The tail section of a survey drone plugs into the fuselage. Design the end frame on the fuselage side. Sizes in mm, y aft, z up from the floor, all centred on the middle plane.

The fuselage skin, 1.2 thick, ends at y 1,221: half width 58, belly z 236, crown z 353. A carbon sleeve 43 across, axis z 304, ends in your frame; a bulkhead at y 1,150 holds its other end. A 6 mm pin at z 338 enters to y 1,208 and stops the tail turning. A connector socket, 38 wide, 14 high and 12 deep, sits at z 266, its mouth level with the skin's end. On each flank at z 301 a latch keeper, 22 long and 34 high, lies 5 deep in the surface on two 2.2 screws.

A 3 g gust puts 650 N across the sleeve at your frame; propeller and fin twist the joint with 8 N m. Drizzle and dust. We build 150 aircraft a year.

Sleeve, pin, socket and keepers must agree with their partners on the tail every time it is plugged in. One sintered nylon frame fixes all of them together, with no mould to pay for.

A 2 mm end plate closes the fuselage and holds the skin's shape. A collar 1.5 mm thick and 10 mm deep gives it a gluing surface, and doublers run forward round the keepers' openings, where the skin is cut away.

The sleeve sits in a ring 47 mm across and 12 mm long: 650 / (43 × 12) = 1.3 MPa. The pin lies 34 mm from the axis, so 8 N m becomes 235 N. Over 13 mm of a 6 mm pin that is 3 MPa. A 6.2 mm bore leaves it 0.1 mm all round, but sintered nylon strays by 0.2 mm or more in size and place, so a bore sintered at that size might not let the pin in. The bore is therefore sintered at 5.5 mm, and reamed to 6.2 mm through a jig that stands in the bonded sleeve. The tail's designer is asked to have the pin's hole there sintered at 5.5 mm too, and reamed to 6.1 mm through a second jig, which slides over the tail's bonded tube. Both jigs hold the reamer 34 mm from the axis.

The socket stops on shoulders, so plugging in can't push it forward. Solid blocks behind the keepers take their screws in 1.7 mm pilot holes.

The tail stands 1 mm off the end plate, and that gap is open all round, so drizzle and dust would get into a bare socket. A frame of closed-cell sponge, 2 mm thick and 3 mm wide, is therefore stuck on the end plate round the socket's mouth; the closed joint squeezes it to 1 mm.

The model, in CadQuery:

```python
"""Joint socket. With the rear former it carries the sleeve; it also takes the key pin, the socket and two keepers."""

import math
import cadquery as cq

WALL = 1.2  # fuselage, hatches, tail cone and booms
BOND = 0.15  # glue line
FUSELAGE = ((6, 9, 223, 241, 232, 2, 2), (40, 34, 208, 279, 231, 2, 2.2), (100, 65, 190, 319, 229, 2.1, 2.3),
            (200, 100, 172, 358, 230, 2.2, 2.4), (320, 123, 166, 385, 235, 2.3, 2.5), (450, 130, 168, 398, 243, 2.3, 2.5),
            (600, 127, 176, 399, 251, 2.3, 2.5), (760, 117, 186, 392, 261, 2.3, 2.5), (920, 99, 199, 381, 273, 2.3, 2.5),
            (1070, 77, 216, 367, 286, 2.2, 2.3), (1220, 58, 236, 353, 295, 2.1, 2.1), (1400, 44, 254, 342, 298, 2, 2),
            (1600, 37, 264, 338, 301, 2, 2), (1765, 34, 268, 336, 302, 2, 2))
SPLIT_Y = 1222
JOINT_GAP = 1
FORE_END = SPLIT_Y + 0.2 - JOINT_GAP
SOCKET_D = 43
SPIGOT_Z = 304
KEY_Z, TAIL_PLUG_Z = 338, 266
TAIL_LATCH_Z = 301
PILOT = 1.7  # for 2.2 tapping screws
KEEPER_LENGTH = 23
LATCH_WIDTH = 34
LATCH_DEPTH = 9.5
FLANGE = 2.5
LATCH_SCREW_X, LATCH_SCREW_Y = (-12, 32), 14
PLUG = (38, 14)
SOCKET_DEPTH = 12


def slab(x, y, z, plane="XY"):
    """A box between limits."""
    return (
        cq.Workplane(plane)
        .workplane(offset=z[0])
        .moveTo((x[0] + x[1]) / 2, (y[0] + y[1]) / 2)
        .rect(x[1] - x[0], y[1] - y[0])
        .extrude(z[1] - z[0])
    )


def around(middle, size):
    return middle - size / 2, middle + size / 2


def lengths(points):
    """The running length along a line of points."""
    run = [0]
    for a, b in zip(points, points[1:]):
        run.append(run[-1] + math.dist(a, b))
    return run


def span(marks, s):
    """The index of the last of the rising marks that is not beyond s."""
    return sum(mark <= s for mark in marks) - 1


def fair(rows):
    """Natural cubic splines through a table of lines: the knots, and the row at any place between them."""
    knots = lengths([r[:2] for r in rows])
    steps, count, bends = [b - a for a, b in zip(knots, knots[1:])], len(rows), []
    for column in zip(*rows):
        lead, rest, m = [0] * count, [0] * count, [0] * count
        for i in range(1, count - 1):
            pivot = 2 * (steps[i - 1] + steps[i]) - steps[i - 1] * lead[i - 1]
            kink = (column[i + 1] - column[i]) / steps[i] - (column[i] - column[i - 1]) / steps[i - 1]
            lead[i], rest[i] = steps[i] / pivot, (6 * kink - steps[i - 1] * rest[i - 1]) / pivot
        for i in range(count - 2, 0, -1):
            m[i] = rest[i] - lead[i] * m[i + 1]
        bends.append(m)

    def row(s):
        i = min(max(span(knots, s), 0), count - 2)
        b = (s - knots[i]) / steps[i]
        a = 1 - b
        return [a * p + b * q + ((a ** 3 - a) * m[i] + (b ** 3 - b) * m[i + 1]) * steps[i] ** 2 / 6 for p, q, m in zip(rows[i], rows[i + 1], bends)]
    return knots, row


KNOTS, fuselage_row = fair(FUSELAGE)


def solve(rising, target, low, high):
    for _ in range(26):
        middle = (low + high) / 2
        low, high = (middle, high) if rising(middle) < target else (low, middle)
    return (low + high) / 2


def station(y):
    return solve(lambda s: fuselage_row(s)[0], y, -8, KNOTS[-1] + 8)


def surface(s, t):
    y, half, belly, crown, widest, above, below = fuselage_row(s)
    c, u = math.cos(t), math.sin(t)
    n, high = (above, crown - widest) if u > 0 else (below, widest - belly)
    r = (abs(c) ** n + abs(u) ** n) ** (-1 / n)
    return half * r * c, y, widest + high * r * u


def skin_point(y, t, inset=0):
    """The point at y that lies inset under the skin, at angle t above the widest line; and the outward normal."""
    s = station(y)
    for _ in range(4 if inset else 1):
        p = surface(s, t)
        a = [(q - o) / 0.01 for q, o in zip(surface(s + 0.01, t), p)]
        b = [q - o for q, o in zip(surface(s, t + 0.001), surface(s, t - 0.001))]
        n = (a[1] * b[2] - a[2] * b[1], a[2] * b[0] - a[0] * b[2], a[0] * b[1] - a[1] * b[0])
        n = [v / math.hypot(*n) for v in n]
        s += (y - p[1] + inset * n[1]) / a[1]
    return (p[0] - inset * n[0], y, p[2] - inset * n[2]), n


def side_at(y, z):
    return skin_point(y, solve(lambda t: skin_point(y, t)[0][2], z, -math.pi / 2, math.pi / 2))


def on_skin(point, side=1):
    """The plane that touches the skin at a point, with its x towards the tail; side -1 is the opposite flank."""
    (x, y, z), (nx, ny, nz) = point
    normal = cq.Vector(side * nx, ny, nz)
    return cq.Plane((side * x, y, z), cq.Vector(0, 1, 0) - normal * ny, normal)


def ring_points(y, inset):
    """Forty points at even steps round the section, from its right-hand side."""
    turns = [math.pi * (k / 120 - 0.5) for k in range(121)]
    s = station(y)
    run = lengths([surface(s, t) for t in turns])
    half = []
    for k in range(21):
        along = run[-1] * k / 20
        i = min(span(run, along), 119)
        turn = turns[i] + math.pi / 120 * (along - run[i]) / (run[i + 1] - run[i])
        half.append(skin_point(y, turn, inset)[0])
    points = half + [(-x, y, z) for x, _, z in half[-2:0:-1]]
    return points[30:] + points[:30]


def ring(points):
    spline = cq.Edge.makeSpline([cq.Vector(*p) for p in points], periodic=True, parameters=list(range(len(points) + 1)))
    return cq.Wire.assembleEdges([spline])


def hull(y0, y1, inset=0):
    """The solid inside the skin, less inset, from y0 to y1."""
    first, last = station(y0), station(y1)
    marks = [first, *(k for k in KNOTS if first + 9 < k < last - 9), last]
    parts = [max(3, math.ceil((b - a) / 60)) for a, b in zip(marks, marks[1:])]
    places = [fuselage_row(a + (b - a) * k / n)[0] for a, b, n in zip(marks, marks[1:], parts) for k in range(n)]
    return cq.Workplane(obj=cq.Solid.makeLoft([ring(ring_points(y, inset)) for y in (y0, *places[1:], y1)]))


LINING = WALL + BOND
TAIL_LATCHES = [on_skin(side_at(SPLIT_Y, TAIL_LATCH_Z), side) for side in (1, -1)]


def keeper_pocket(at):
    pilots = (
        cq.Workplane(at)
        .pushPoints([(LATCH_SCREW_X[0], y) for y in (-LATCH_SCREW_Y, LATCH_SCREW_Y)])
        .circle(PILOT / 2)
        .extrude(-12.5)
    )
    return slab((-KEEPER_LENGTH - 0.3, 2), around(0, LATCH_WIDTH + 0.6), (-2 * FLANGE, 20), at).union(pilots)


def plug_pocket(y, size=PLUG, wall=0.1):
    """The seat of the socket, between limits from its face; with a wall, the boss round it."""
    face = SPLIT_Y - JOINT_GAP  # a field socket stands off from its plug by the joint's gap
    return slab(around(0, size[0] + 2 * wall), (face + y[0], face + y[1]), around(TAIL_PLUG_Z, size[1] + 2 * wall))


def spigot(d, y0, y1, z=SPIGOT_Z):
    return cq.Workplane("XZ", origin=(0, y0, z)).circle(d / 2).extrude(y0 - y1)


y0, y1 = SPLIT_Y - KEEPER_LENGTH - 15, FORE_END

# a collar, and doublers round the keepers' openings
frame = (
    slab((-80, 80), (y1 - 10, y1), (200, 400))
    .union(slab((-80, 80), (y0 + 1, y1), around(TAIL_LATCH_Z, LATCH_WIDTH + 24)))
    .cut(hull(y0, y1 - 2, LINING + 1.5))
)
for at in TAIL_LATCHES:
    frame = frame.union(slab((-KEEPER_LENGTH - 1, -1 - JOINT_GAP), around(0, LATCH_WIDTH + 3), (-14, 2), at))
frame = frame.intersect(hull(y0, y1 + 2, LINING))

frame = (
    frame
    .union(spigot(SOCKET_D + 4, y1 - 12, y1 - 1))
    .union(spigot(11, y1 - 14, y1 - 1, KEY_Z))
    .union(plug_pocket((-SOCKET_DEPTH - 1.5, -1), wall=1.7))
    .cut(spigot(SOCKET_D + 0.2, y0, y1 + 1))
    .cut(spigot(5.5, y0, y1 + 1, KEY_Z))  # the key pin's bore is reamed to 6.2 through a jig in the bonded sleeve
    # a shoulder at each end for the socket to stop on, and a way through for its wires
    .cut(plug_pocket((-SOCKET_DEPTH, 5)))
    .cut(plug_pocket((-SOCKET_DEPTH - 3, 0), (PLUG[0] - 3, PLUG[1])))
)
for at in TAIL_LATCHES:
    frame = frame.cut(keeper_pocket(at))
    frame = frame.cut(slab((-JOINT_GAP, 5), around(0, LATCH_WIDTH + 0.6), (-LATCH_DEPTH - 0.2, 0), at))

result = frame
```
